- Keeps a rocking lever in its upright plane and stops it at both ends of its swing.
- Heights count from the lever's pivot axis. The plate's middle plane stands 7.6 mm ahead of that axis, square to the lever.
- Lever: 0.05 mm thick and 0.9 mm deep. Its lower edge is 1.05 mm above the pivot when level. It swings from level to 14° upward, 20 times a second.
- Sideways, the lever may stray 0.03 mm at most to each side, since it carries a magnet inside a coil.
- At the top of the swing the magnet comes back to 7.84 mm ahead of the pivot.
- Chassis floor: 2.15 mm below the pivot, 0.05 mm thick, with a mortise 0.84 × 0.08 mm lying across.
- Two fine coil leads pass 1.15 mm to either side of the centre line.
- Force at a stop: about 3.3 mN, plus the knock. Dry air. Ten plates a year.

A single slot does both jobs: its sides guide the lever and its ends stop it. The plate is laser-cut from 0.05 mm aluminium foil, which leaves 0.21 mm to the magnet at the top of the swing.

The slot is 0.1 mm wide, so the lever has 0.025 mm on each side. It runs from 1.05 to 3.91 mm above the pivot. The upper end is where the lever's top edge meets the plate's front face at 14°: 1.95/cos 14° + 7.625 × tan 14° = 3.91 mm. Each end is cut 0.003 mm longer, because the lever's corners touch the rounded corners first.

The plate is 2 mm wide, which lets the leads pass on both sides, and ends 4.3 mm above the pivot, with 0.39 mm of foil closing the slot. A tenon 0.8 mm wide drops into the floor, flush with its underside.

The model, in CadQuery:

```python
"""Guide plate, drawn lying flat: Y is the height above the lever's pivot axis, X runs across the chassis and Z through the foil.
GUIDE_X alone counts along the chassis from the pivot, minus being ahead."""

import math
import cadquery as cq

FOIL = 0.05  # aluminium: chassis, lever and wheels
KERF = 0.08  # the laser's finest focus, and so the narrowest slot
CORNER_R = KERF / 2  # inside corners of cut foil, and the reliefs beside tenons and folds
BASE_TOP = -2.15
TENON_W, TENON_H = 0.8, FOIL  # under each upright, flush with the base's underside
STROKE = 14  # degrees, upward from level: 12 of work and 2 of overtravel
LEVER_LOW, LEVER_DEPTH = 1.05, 0.9
GUIDE_X, GUIDE_W, GUIDE_TOP = -7.6, 2.0, 4.3
SLOT_W = 0.1
SLOT_END = 0.003  # what the lever's corners take of each rounded end
SLOT_TOP = (LEVER_LOW + LEVER_DEPTH) / math.cos(math.radians(STROKE)) + (FOIL / 2 - GUIDE_X) * math.tan(math.radians(STROKE))

blade = (
    cq.Workplane("XY")
    .moveTo(-TENON_W / 2, BASE_TOP - TENON_H)
    .lineTo(TENON_W / 2, BASE_TOP - TENON_H)
    .lineTo(TENON_W / 2, BASE_TOP)
    .threePointArc((TENON_W / 2 + CORNER_R, BASE_TOP + CORNER_R), (TENON_W / 2 + 2 * CORNER_R, BASE_TOP))
    .lineTo(GUIDE_W / 2, BASE_TOP)
    .lineTo(GUIDE_W / 2, GUIDE_TOP)
    .lineTo(-GUIDE_W / 2, GUIDE_TOP)
    .lineTo(-GUIDE_W / 2, BASE_TOP)
    .lineTo(-TENON_W / 2 - 2 * CORNER_R, BASE_TOP)
    .threePointArc((-TENON_W / 2 - CORNER_R, BASE_TOP + CORNER_R), (-TENON_W / 2, BASE_TOP))
    .close()
    .extrude(FOIL)
)

# The slot's ends are the lever's two stops.
slot = (
    cq.Workplane("XY")
    .center(0, (LEVER_LOW + SLOT_TOP) / 2)
    .rect(SLOT_W, SLOT_TOP - LEVER_LOW + 2 * SLOT_END)
    .extrude(FOIL)
    .edges("|Z")
    .fillet(CORNER_R)
)

result = blade.cut(slot)
```
